- Guides a valve stem, 10.95 mm across, and passes the gland nut's thrust to the packing below.
- Heights from the pipe's axis: packing top at 30, in a plain box 15 mm wide up to 30.5, with an M16×1 thread above. Gland nut underside at 33, with a 12.6 mm hole through it. Lever underside at 44.5.
- Vacuum draws the stem down. The lever should then land on this part after a small drop, but must not rub in normal use.
- Side load: 113 N by hand on the lever, 67.5 mm above the pipe's axis. At the ends of travel a stop adds 1,140 N in the same direction, at 34.8 mm.
- Pressure below the packing can reach 16 bar.
- Runs dry, slow quarter turns, up to 150 °C.
- 2,000 a year.

A dry bearing at up to 150 °C that must creep little suggests PEEK. It softens from about 143 °C, so hot use is to be tested. The hand's side load tips the stem about the bush's middle with 113 × 30.3 = 3,400 N mm. Over 14.4 mm of length the end pressure is 113 / (11 × 14.4) + 6 × 3,400 / (11 × 14.4²) = about 10 MPa, which would make PTFE flow. Against a stop the load is 1,253 N, but centred near the bush's middle, and the pressure is again about 10 MPa.

The part is a tube with a foot. The foot, 14.95 mm across and 3 mm high, covers the packing and takes the nut's thrust. The tube, 12.55 mm, passes up through the nut, which supports it.

Height is 14.4 mm, so the top stands 0.1 mm under the lever: no rubbing, and a short drop under vacuum. That gap grows as the packing is tightened.

Bore and outside are turned in one chucking from rod, which keeps the 11 mm bore true to the foot.

The part in CadQuery (millimetres):

```python
"""Gland bush. Its foot stands on z = 0, which is the packing's top, 30 mm above the pipe's axis.

BOX_FLOOR, BUSH_AT and LEVER_AT are heights from the pipe's axis.
"""

import cadquery as cq

PLAY, FIT = 0.1, 0.05  # clearance of an easy and of a close fit
BOX_D = 15
BOX_FLOOR = 26.5
JOURNAL_D = 11
PACKING_H = 3.5
BUSH_AT, BUSH_FOOT = BOX_FLOOR + PACKING_H, 3
GLAND_BORE = 12.6
LEVER_AT = 44.5

BUSH_H = LEVER_AT - PLAY - BUSH_AT

# Its foot presses the packing, its bore carries the stem, and its top holds lever and stem up against vacuum
bush = (
    cq.Workplane("XY")
    .circle((BOX_D - FIT) / 2)
    .extrude(BUSH_FOOT)
    .faces(">Z")
    .workplane()
    .circle((GLAND_BORE - FIT) / 2)
    .extrude(BUSH_H - BUSH_FOOT)
    .faces(">Z")
    .workplane()
    .hole(JOURNAL_D)
)

result = bush
```
